Main housing of a tool changer's robot half. z = 0 is the coupling plane, positive toward the robot.

- Piston: 45.9 mm, 2 mm O-ring. Its rim spans z = 17.6 to 23.8 and moves 10.8 mm down. It is fitted from below.
- Steel flange below, 69.96 mm across, z = 0 to 5. Cover above, 69.92 mm, from z = 22. Each has an O-ring on radius 26.3.
- Radius 31, below: M3 at 150°, 330°; 5 mm dowels at 35°, 210°. Above: M3 at 45° and every 90°; dowels at 15°, 165°.
- Six M4 pass through on radius 30.5, every 60° from 0°.
- Rubber bushings on radius 40.6 at 50, 70, 110, 130, 230, 250, 270, 310°: shank 7.3 mm, then a 7.9 mm bead from 2 to 3.2 mm deep.
- M5 fittings, 10 mm across: eight for these, two for the piston. Air reaches it through slots on radius 21 to 25, above at 290°, below at 90°.
- Side modules: M3 pairs 40 and 24 mm apart, z = 8.3.
- 7 bar, 230 N m.
- Room: 105 mm across, to z = 26.

One piece of 7075-T6 serves as cylinder and air manifold. It is turned from bar, milled from four sides and drilled on an indexer. Hard anodising and polishing make the 46 mm bore a running face, so no liner is needed.

The rim is 92.5 mm across and ends at z = 17. Behind it a 73 mm collar carries the cylinder on and pilots the cover, which leaves the space behind the ports open. A 20° lead-in at the bore's lower end guides the piston's O-ring in.

Ten ports lie at z = 10.7 with 10.5 mm spot faces. At 20° apart they are 15.8 mm from centre to centre, enough for 10 mm fittings. Eight turn down into 7 mm sockets with an 8 mm groove for the bead. The other two feed 1.5 mm risers, one to each end of the cylinder.

The face stands back 0.1 mm, so the steel flange makes the contact. Dowels are pressed 8.5 mm deep onto vented floors.

CAD program (build123d, mm):

```python
"""Master body. The lock's cylinder, with ten ports round its rim."""

import math
from build123d import *

BODY_D = 92.5
BODY_H = 17
FACE_GAP = 0.1  # the aluminium stands back, so that the halves close steel on steel
EDGE = 0.2
LEAD_IN = 0.3
FLAT_X = -37.7
SEAT_D = 70  # H7 recesses for flange and cover
NOTCH_ANGLES, NOTCH_W, NOTCH_DEPTH, NOTCH_R = (220, 320), 2, 3, 44
MOUNT_R, MOUNT_ANGLES = 30.5, range(0, 360, 60)
HOLE_R = 31  # circle of dowels and screws
MODULE_M, MODULE_THREAD, MODULE_Z = 3, 5, 8.3  # two screws in each side face hold a signal module
MODULE_FLAT_Y, MODULE_CHANNEL_Y = 20, 12
PITCH = {3: 0.5, 4: 0.7, 5: 0.8, 6: 1}
RUN_OUT = 2  # drilled depth under a blind thread
AIR_ANGLES = (50, 70, 110, 130, 230, 250, 270, 310)
AIR_R, AIR_D = 40.6, 3
PORT_Z, PORT_M, PORT_THREAD, PORT_DEPTH, PORT_MOUTH = 10.7, 5, 5.5, 7, 6.2
SPOT_D, SPOT_R = 10.5, 45.5
LOCK_ANGLE = 290  # port A
UNLOCK_ANGLE = 90  # port B
FEED_R, FEED_D = 24.6, 1.5  # risers from ports A and B to the ends of the cylinder
RISER_A_Z = PORT_Z + AIR_D / 4  # where port A's riser has broken into its feed hole
MASTER_SIDE_X, MASTER_EAR_X, MASTER_CHANNEL_W, LIP_T = 38.7, 44.3, 16.5, 2
EAR_HOLE_X, EAR_HOLE_Y, EAR_HOLE_D = 42.3, 10.5, 1.5
SOCKET_D, SOCKET_DEPTH = 7, 3.2  # for the bushings
SOCKET_GROOVE_D, SOCKET_GROOVE_W = 8, 1.2  # at the socket's floor, for the bushing's bead
CYLINDER_D, CYLINDER_TOP = 46, 22  # fine bored, hard anodised and polished to Ra 0.2
COLLAR_D, COLLAR_TOP = 73, 25  # carries the cylinder on behind the ports and pilots the cover
SEAL_LEAD, SEAL_LEAD_R = 1.4, 0.5  # 20 degree lead-in at the cage's end, wider than the piston's O-ring
FLANGE_T = 5
MOUNT_D = 4.8
CAGE_SCREW_ANGLES = (150, 330)
CAGE_SCREW_M = 3
CAGE_THREAD = 8
DOWEL_D = 5
DOWEL_PRESS = 0.02
DOWEL_DEPTH, KNOCK_OUT_D = 8.5, 2.5  # each is pressed into its body down to a floor with a vent
MASTER_DOWEL_ANGLES = (210, 35)
ROBOT_DOWEL_ANGLES = (15, 165)  # these pass through the cover into the robot's adapter
COVER_SCREW_ANGLES = range(45, 360, 90)
COVER_SCREW_M = 3
COVER_THREAD = 7
BUSHING_BORE = 3.8


def polar(radius, angle, z=0):
    return radius * math.cos(math.radians(angle)), radius * math.sin(math.radians(angle)), z


def from_above(radius, angles, z):
    """Places for holes that go down from the height z."""
    return [Location(polar(radius, angle, z)) for angle in angles]


def from_below(radius, angles, z):
    """Places for holes that go up from the height z."""
    return [Location(polar(radius, angle, z), (180, 0, 0)) for angle in angles]


def from_rim(radius, angles, z):
    """Places for holes that go in toward the centre line."""
    return [Location(Plane(polar(radius, angle, z), z_dir=polar(1, angle))) for angle in angles]


def module_places(side_x, z):
    """Places for the module screws, in the flat and in the side face above the ears."""
    return [Location(Plane((x, side * y, z), z_dir=(x, 0, 0)))
            for x, y in ((FLAT_X, MODULE_FLAT_Y), (side_x, MODULE_CHANNEL_Y)) for side in (-1, 1)]


def section(points):
    """Half a section through Z, from (radius, z) corners."""
    with BuildSketch(Plane.XZ, mode=Mode.PRIVATE) as sketch:
        Polygon(*points, align=None)
    return sketch.sketch


def bored(points):
    """The room that a stepped hole takes, from its (radius, z) corners, mouth first."""
    with BuildPart(mode=Mode.PRIVATE) as room:
        revolve(section([(0, points[0][1]), *points, *([(0, points[-1][1])] if points[-1][0] else [])]), Axis.Z)
    return room.part


def drill_point(d):
    return d / 2 / math.tan(math.radians(59))


def drilled(d, depth, mouth=0):
    """A drilled hole down from z = 0, with the drill's point and a 90 degree mouth."""
    top = [(mouth / 2, 0), (d / 2, (d - mouth) / 2)] if mouth else [(d / 2, 0)]
    return bored([*top, (d / 2, -depth), (0, -depth - drill_point(d))])


def through(d, depth, mouth=0, far_mouth=0):
    """A through hole down from z = 0, countersunk at one end or both."""
    top = [(mouth / 2, 0), (d / 2, (d - mouth) / 2)] if mouth else [(d / 2, 0)]
    end = [(d / 2, (far_mouth - d) / 2 - depth), (far_mouth / 2, -depth)] if far_mouth else [(d / 2, -depth)]
    return bored(top + end)


def tapped(m, thread, depth, mouth=0):
    """A blind tapped hole down from z = 0."""
    core = m - PITCH[m]
    top = [(mouth / 2, 0), (m / 2, (m - mouth) / 2)] if mouth else [(m / 2, 0)]
    return bored([*top, (m / 2, -thread), (core / 2, -thread), (core / 2, -depth), (0, -depth - drill_point(core))])


def dowel_seat(wall):
    """A dowel's press seat down from z = 0, with its floor and the vent that goes on through the wall."""
    seat = (DOWEL_D - DOWEL_PRESS) / 2
    return bored([(seat + LEAD_IN, 0), (seat, -LEAD_IN), (seat, -DOWEL_DEPTH), (KNOCK_OUT_D / 2, -DOWEL_DEPTH), (KNOCK_OUT_D / 2, -wall)])


def cut_sides(ear_x, side_x, channel_w):
    """The flat, the ears' tips and the channel between the ears."""
    with Locations((FLAT_X, 0, 0)):
        Box(BODY_D, BODY_D, BODY_D, align=(Align.MAX, Align.CENTER, Align.CENTER), mode=Mode.SUBTRACT)
    for x, width in ((ear_x, BODY_D), (side_x, channel_w)):
        with Locations((x, 0, 0)):
            Box(BODY_D, width, BODY_D, align=(Align.MIN, Align.CENTER, Align.CENTER), mode=Mode.SUBTRACT)


def cut_ports(angles, z):
    with Locations(*from_rim(SPOT_R, angles, z)):
        Cylinder(SPOT_D / 2, BODY_D / 2 - SPOT_R + 1, align=(Align.CENTER, Align.CENTER, Align.MIN), mode=Mode.SUBTRACT)
        add(tapped(PORT_M, PORT_THREAD, PORT_DEPTH, PORT_MOUTH), mode=Mode.SUBTRACT)


def radial_slots(inner, outer, angles, width, z):
    with BuildSketch(Plane.XY.offset(z), mode=Mode.PRIVATE) as sketch:
        for angle in angles:
            with Locations(polar((inner + outer) / 2, angle)):
                SlotCenterToCenter(outer - inner, width, rotation=angle)
    return sketch.sketch


def notches(z):
    """The two rim notches, which line up when the halves meet."""
    return radial_slots(NOTCH_R, BODY_D / 2 + NOTCH_W, NOTCH_ANGLES, NOTCH_W, z)


def outlines(body, *heights):
    """The outer edges of a body's faces at these heights."""
    faces = body.faces().filter_by(Plane.XY)
    return [edge for z in heights for edge in faces.filter_by_position(Axis.Z, z - 0.01, z + 0.01).sort_by(SortBy.AREA)[-1].outer_wire().edges()]


rim, collar, seat, bore = BODY_D / 2, COLLAR_D / 2, SEAT_D / 2, CYLINDER_D / 2
with BuildPart() as body:
    revolve(section([
        (seat + LEAD_IN, FACE_GAP), (rim, FACE_GAP), (rim, BODY_H), (collar, BODY_H), (collar, COLLAR_TOP - LEAD_IN),
        (collar - LEAD_IN, COLLAR_TOP), (seat + LEAD_IN, COLLAR_TOP), (seat, COLLAR_TOP - LEAD_IN),
        (seat, CYLINDER_TOP), (bore + EDGE, CYLINDER_TOP), (bore, CYLINDER_TOP - EDGE),
        (bore, FLANGE_T + SEAL_LEAD), (bore + SEAL_LEAD_R, FLANGE_T), (seat, FLANGE_T), (seat, FACE_GAP + LEAD_IN)]), Axis.Z)
    cut_sides(MASTER_EAR_X, MASTER_SIDE_X, MASTER_CHANNEL_W)
    # The room for the module leaves the ears as thin lips
    with Locations((MASTER_SIDE_X, 0, FACE_GAP + LIP_T)):
        Box(BODY_D, BODY_D, BODY_H, align=(Align.MIN, Align.CENTER, Align.MIN), mode=Mode.SUBTRACT)
    extrude(notches(FACE_GAP), NOTCH_DEPTH, mode=Mode.SUBTRACT)
    chamfer(outlines(body, FACE_GAP, BODY_H), LEAD_IN)
    with Locations(*[(EAR_HOLE_X, y, FACE_GAP + LIP_T) for y in (-EAR_HOLE_Y, EAR_HOLE_Y)]):
        add(through(EAR_HOLE_D, LIP_T), mode=Mode.SUBTRACT)
    # Eight passages from the rim to the bushings' sockets
    cut_ports((*AIR_ANGLES, LOCK_ANGLE, UNLOCK_ANGLE), PORT_Z)
    with Locations(*from_below(AIR_R, AIR_ANGLES, FACE_GAP)):
        add(through(SOCKET_D, SOCKET_DEPTH, SOCKET_D + 2 * EDGE), mode=Mode.SUBTRACT)
        add(drilled(BUSHING_BORE, PORT_Z - FACE_GAP), mode=Mode.SUBTRACT)
    with Locations(*from_above(AIR_R, AIR_ANGLES, FACE_GAP + SOCKET_DEPTH)):
        add(through(SOCKET_GROOVE_D, SOCKET_GROOVE_W), mode=Mode.SUBTRACT)
    # Port A rises to the top of the piston and port B drops to its underside
    with Locations(*from_rim(SPOT_R, (LOCK_ANGLE, UNLOCK_ANGLE), PORT_Z)):
        add(drilled(AIR_D, SPOT_R - FEED_R), mode=Mode.SUBTRACT)
    with Locations(*from_above(FEED_R, [LOCK_ANGLE], CYLINDER_TOP)):
        add(drilled(FEED_D, CYLINDER_TOP - RISER_A_Z), mode=Mode.SUBTRACT)
    with Locations(*from_below(FEED_R, [UNLOCK_ANGLE], FLANGE_T)):
        add(drilled(FEED_D, PORT_Z - FLANGE_T), mode=Mode.SUBTRACT)
    # Holes for mounting screws, cage screws, dowels, cover screws and modules
    wall = CYLINDER_TOP - FLANGE_T
    with Locations(*from_below(MOUNT_R, MOUNT_ANGLES, FLANGE_T)):
        add(through(MOUNT_D, wall), mode=Mode.SUBTRACT)
    with Locations(*from_below(HOLE_R, CAGE_SCREW_ANGLES, FLANGE_T)):
        add(tapped(CAGE_SCREW_M, CAGE_THREAD, CAGE_THREAD + RUN_OUT, CAGE_SCREW_M + 2 * EDGE), mode=Mode.SUBTRACT)
    with Locations(*from_below(HOLE_R, MASTER_DOWEL_ANGLES, FLANGE_T), *from_above(HOLE_R, ROBOT_DOWEL_ANGLES, CYLINDER_TOP)):
        add(dowel_seat(wall), mode=Mode.SUBTRACT)
    with Locations(*from_above(HOLE_R, COVER_SCREW_ANGLES, CYLINDER_TOP)):
        add(tapped(COVER_SCREW_M, COVER_THREAD, COVER_THREAD + RUN_OUT, COVER_SCREW_M + 2 * EDGE), mode=Mode.SUBTRACT)
    with Locations(*module_places(MASTER_SIDE_X, MODULE_Z)):
        add(tapped(MODULE_M, MODULE_THREAD, MODULE_THREAD + RUN_OUT, MODULE_M + 2 * EDGE), mode=Mode.SUBTRACT)

result = body.part
```
